- One person steers a hanging glass lifter by this bar, pushing or pulling on either end with up to 300 N.
- It passes through 25.6 mm holes in two upright plates and is welded there. The plates' outer faces are 172.5 mm apart, centred on the bar.
- Bought rubber grips for a 25.4 mm bar go on the ends. Each is 110 mm long, including a 4 mm closed end.
- Two sheet tabs with push buttons are welded under the bar. They reach 205 mm to the left of its middle and 215 mm to the right.
- A hand on a grip must not touch the buttons.
- Indoors, 60 a year.

The grips fix the outside at 25.4 mm, which leaves wall and length to choose. Mild steel tube with a 1.9 mm wall, sawn to length, needs no other work.

The length is 719 mm. The right grip then starts 253 mm from the middle, 39 mm outside the button tab, and the left one has more room.

The worst push is at the very end, 273 mm from the nearer plate: 300 x 273 / 767 = 107 MPa, less than half of yield. Solid bar would add mass for strength that isn't needed. The straight tube slides through both plates before welding, which also lines them up.

The model, in build123d:

```python
"""Handlebar."""

from build123d import *

BAR_D = 25.4
BAR_WALL = 1.9
BAR_L = 719
UP = Location()
BASE = (Align.CENTER, Align.CENTER, Align.MIN)
CUT = Mode.SUBTRACT


def round_bar(d, z0, z1, at=UP, mode=Mode.ADD):
    with Locations(at * Pos(0, 0, z0)):
        Cylinder(d / 2, z1 - z0, align=BASE, mode=mode)


with BuildPart() as bar:
    round_bar(BAR_D, -BAR_L / 2, BAR_L / 2)
    round_bar(BAR_D - 2 * BAR_WALL, -BAR_L / 2, BAR_L / 2, mode=CUT)

result = bar.part
```
